- Carries two battery packs in a bay on top of a drone's plastic tank.
- Datum: the bay's centre, x across, y along; heights from its floor.
- Packs: 90 x 200 x 62 mm and 2.45 kg each, side by side, centred at x = ±51, on foam.
- Straps: 25 mm wide and 1.5 mm thick, two round each pack at y = ±24. They pass under the tray and come up between the packs.
- Fixings: six M4 threads at x = ±60, y = -82, 0 and 82. Their collars stand 4 mm above the floor, and the tank's moulding scatters them by up to 1 mm.
- Bay: 202 x 232 mm at the floor, with its corners cut off by about 22 mm in x and 15 mm in y.
- Full thrust, 630 N, multiplies the packs' weight by 2.3 with the tank full, and by 3.65 with it empty, when the drone weighs 17.6 kg.
- Rain and pesticide reach it. 500 a year.

At full thrust with the tank empty, each pack presses with 2.45 x 9.81 x 3.65 = 88 N, spread over foam and six supports. A flat plate is enough, and at 500 a year it needs no mould. I rout it from 3 mm phenolic laminate, which doesn't rust or conduct under the batteries.

It measures 192 x 214 mm, which leaves about 5 mm at the sides and 9 mm at the ends. Square corners would hit the bay's cut-off ones, so they are chamfered by 10 mm.

The screw holes are 6 mm for M4, so the tray can shift 1 mm any way to find the scattered threads; wide washers cover them. The straps need a way up between the packs. Of four slots on the centre line, 34 x 7 mm, the middle two each pass one strap from each side, and the 4 mm collars leave room for them underneath. Four windows, 56 x 50 mm, take out weight under the packs.

CAD program (FreeCAD, mm):

```python
"""Battery tray. z = 0 is its underside, 4 mm above the bay's floor."""

import FreeCAD as App
import Part
from FreeCAD import Vector

PLATE_T = 3
TRAY_HOLE = 6
TRAY_W = 192
TRAY_L = 214
TRAY_SLOT = (7, 34)
TRAY_SCREWS = [(x, y) for x in (-60, 60) for y in (-82, 0, 82)]
TRAY_WINDOW, TRAY_WINDOW_Y = (56, 50, 10), 42
PACK_X = 51
STRAP_Y = 24


def strap_slot(x, y):
    """A slot along y, centred on (x, y)."""
    r = TRAY_SLOT[0] / 2
    h = TRAY_SLOT[1] / 2 - r
    a, b = Vector(x + r, y - h, 0), Vector(x + r, y + h, 0)
    c, d = Vector(x - r, y + h, 0), Vector(x - r, y - h, 0)
    wire = Part.Wire([
        Part.LineSegment(a, b).toShape(),
        Part.Arc(b, Vector(x, y + h + r, 0), c).toShape(),
        Part.LineSegment(c, d).toShape(),
        Part.Arc(d, Vector(x, y - h - r, 0), a).toShape(),
    ])
    return Part.Face(wire).extrude(Vector(0, 0, PLATE_T))


def window(x, y):
    """A window with rounded corners, centred on (x, y)."""
    w, l, r = TRAY_WINDOW
    box = Part.makeBox(w, l, PLATE_T, Vector(x - w / 2, y - l / 2, 0))
    return box.makeFillet(r, [e for e in box.Edges if e.BoundBox.ZLength > PLATE_T / 2])


x, y, c = TRAY_W / 2, TRAY_L / 2, 10
outline = Part.makePolygon([
    Vector(x, -y + c, 0),
    Vector(x, y - c, 0),
    Vector(x - c, y, 0),
    Vector(-x + c, y, 0),
    Vector(-x, y - c, 0),
    Vector(-x, -y + c, 0),
    Vector(-x + c, -y, 0),
    Vector(x - c, -y, 0),
    Vector(x, -y + c, 0),
])
tray = Part.Face(outline).extrude(Vector(0, 0, PLATE_T))

cuts = [strap_slot(0, i * STRAP_Y) for i in (-3, -1, 1, 3)]
cuts += [window(i * PACK_X, j * TRAY_WINDOW_Y) for i in (-1, 1) for j in (-1, 1)]
cuts += [Part.makeCylinder(TRAY_HOLE / 2, PLATE_T, Vector(sx, sy, 0)) for sx, sy in TRAY_SCREWS]

result = tray.cut(cuts)
Part.show(result)
```
